Background: the first reduction gear after the motor in a 12 mm wide servo. It takes the motor's drive low down and passes it on one level higher. Heights are in mm from the floor it runs over.

- Axle: fixed steel pin, 0.77 mm, with a shoulder at 1.53 above the gear.
- Motor pinion: 9 teeth, module 0.2, 20°, profile shift +0.45, 3.1 mm away, from −0.15 to 0.65. Reduction 22:9.
- Next wheel: 45 teeth, module 0.2, 20°, shift −0.45, 5.4 mm away, from 0.83 to 1.33. Reduction 45:9. It reaches over this gear.
- Round well of 2.5 mm radius about the pin.
- 15 mN m at stall, 9,200 rpm, greased.
- The shop has no hobs for such teeth.
- Yearly need: 10,000.

Two sets of teeth on different levels have to turn as one, and they can't be hobbed here. I mould wheel and pinion in one piece of 16MnCr5, drill and broach the bore, case-harden it and grind the ends.

The 22-tooth wheel is 0.5 mm thick and 4.6 mm over its tips, 0.2 mm clear of the well. As drawn, with the hub 0.03 mm off the floor, it lies fully within the motor pinion's height and 0.2 mm under the next wheel. Lifted against the pin's shoulder it stands 0.05 mm above the motor pinion, which still leaves 0.45 mm of its face in mesh. The 9-tooth pinion above it has a shift of +0.45, which keeps so few teeth from being undercut and matches the next wheel's −0.45 on the 5.4 mm centres.

A hub 1.6 mm across and 0.1 mm high carries the thrust, so the toothed face stays off the floor. Over all the gear is 1.43 mm high, which leaves 0.1 mm of end float under the pin's shoulder. The 0.8 mm bore has 0.03 mm of play on the pin.

The model, in CadQuery:

```python
"""Input gear. Origin: the wheel's underside on the pin's axis, 0.13 above the floor that the brief measures from; the pinion points up."""

import cadquery as cq
from math import acos, atan2, cos, degrees, pi, radians, sin, tan

EDGE_BREAK = 0.1
FLOAT = 0.03  # end float at a thrust face
COVER_FLOAT = 0.07  # end float between the top of this gear and the pin's shoulder
OUTPUT_X, MOTOR_X = -5.75, 5.15
MAIN_CENTRES, PIN_CENTRES, MOTOR_CENTRES = 6.65, 5.4, 3.1  # output to third gear, third gear to pin, pin to motor
THIRD_X = OUTPUT_X + MAIN_CENTRES
PIN_BEARING = acos((PIN_CENTRES ** 2 + (MOTOR_X - THIRD_X) ** 2 - MOTOR_CENTRES ** 2) / (2 * PIN_CENTRES * (MOTOR_X - THIRD_X)))
PIN_X, PIN_Y = THIRD_X + PIN_CENTRES * cos(PIN_BEARING), PIN_CENTRES * sin(PIN_BEARING)
FIRST_TO_PIN, MOTOR_TO_PIN = degrees(PIN_BEARING), degrees(atan2(PIN_Y, PIN_X - MOTOR_X))
PINION_ADDENDUM, WHEEL_ADDENDUM, FLANK_DEPTH = 0.9, 0.95, 0.85  # in modules


def involute(angle):
    return tan(angle) - angle


def stage(module, pinion_teeth, wheel_teeth, centres, shift, angle, backlash):
    """Pinion and wheel of one mesh; the wheel takes the shift that the centres leave."""
    teeth, rack = pinion_teeth + wheel_teeth, radians(angle)
    working = acos(module * teeth / 2 * cos(rack) / centres)
    both = (involute(working) - involute(rack)) * teeth / (2 * tan(rack))
    common = dict(module=module, depth=FLANK_DEPTH, angle=rack, backlash=backlash)
    pinion = dict(common, teeth=pinion_teeth, shift=shift, addendum=PINION_ADDENDUM)
    wheel = dict(common, teeth=wheel_teeth, shift=both - shift, addendum=WHEEL_ADDENDUM)
    return pinion, wheel


_, INPUT_WHEEL = stage(0.2, 9, 22, MOTOR_CENTRES, 0.45, 20, 0.03)
INPUT_PINION, _ = stage(0.2, 9, 45, PIN_CENTRES, 0.45, 20, 0.03)
INPUT_FACE = 0.5
FIRST_FACE = 0.5
WHEEL_GAP = 0.2  # between one wheel and the next above it; the end floats take 0.13 of it at most
INPUT_HUB_D = 1.6
INPUT_BORE = 0.8
DECK_Z = 18.6
WELL_Z = 18
FLANGE_H = 0.2
FIRST_Z = DECK_Z + FLANGE_H + FLOAT
INPUT_Z = FIRST_Z - WHEEL_GAP - INPUT_FACE
SECOND_Z = FIRST_Z + FIRST_FACE + WHEEL_GAP
INPUT_H = SECOND_Z - COVER_FLOAT - INPUT_Z
INPUT_HUB_H = INPUT_Z - FLOAT - WELL_Z


def gear_outline(gear, turn=0):
    """Involute teeth with round roots; the first tooth points along x, turned by that many degrees."""
    module, teeth, shift, angle = gear["module"], gear["teeth"], gear["shift"], gear["angle"]
    pitch_r = module * teeth / 2
    base_r = pitch_r * cos(angle)
    tip_r = pitch_r + module * (gear["addendum"] + shift)
    foot_r = pitch_r - module * (gear["depth"] - shift)
    thickness = module * (pi / 2 + 2 * shift * tan(angle)) - gear["backlash"] / 2
    start_r = max(base_r, foot_r)

    def pressure(r):
        return acos(min(base_r / r, 1))

    def half_angle(r):
        return thickness / (2 * pitch_r) + involute(angle) - involute(pressure(r))

    def flank(r, middle, side):
        return r * cos(middle + side * half_angle(r)), r * sin(middle + side * half_angle(r))

    radii = [start_r + (tip_r - start_r) * (k / 4) ** 1.5 for k in range(5)]
    step = 2 * pi / teeth
    outline = cq.Workplane("XY").moveTo(*flank(foot_r, radians(turn), -1))
    for k in range(teeth):
        middle = radians(turn) + k * step
        if foot_r < base_r:
            outline = outline.lineTo(*flank(base_r, middle, -1))
        outline = (
            outline
            .spline([flank(r, middle, -1) for r in radii[1:]], includeCurrent=True)
            .threePointArc((tip_r * cos(middle), tip_r * sin(middle)), flank(tip_r, middle, 1))
            .spline([flank(r, middle, 1) for r in radii[-2::-1]], includeCurrent=True)
        )
        if foot_r < base_r:
            outline = outline.lineTo(*flank(foot_r, middle, 1))
        outline = outline.tangentArcPoint(flank(foot_r, middle + step, -1), relative=False)
    return outline.close()


def pinion_outline(gear, toward):
    """A pinion that shows a gap in that direction, where its wheel shows a tooth."""
    return gear_outline(gear, toward + 180 / gear["teeth"])


wheel_teeth = gear_outline(INPUT_WHEEL, MOTOR_TO_PIN + 180)
face = INPUT_FACE
pinion_teeth = pinion_outline(INPUT_PINION, FIRST_TO_PIN + 180)
height = INPUT_H
bore = INPUT_BORE
lead_in = EDGE_BREAK
hub_d = INPUT_HUB_D
hub_h = INPUT_HUB_H

hub = cq.Workplane("XY").circle(hub_d / 2).extrude(-hub_h)

result = (
    wheel_teeth.extrude(face)
    .union(pinion_teeth.extrude(height))
    .union(hub)
    .faces(">Z").workplane(origin=(0, 0, 0)).hole(bore)
    .faces("<Z or >Z").edges("%CIRCLE")
    .filter(lambda e: abs(e.radius() - bore / 2) < 1e-4)
    .chamfer(lead_in)
)
```
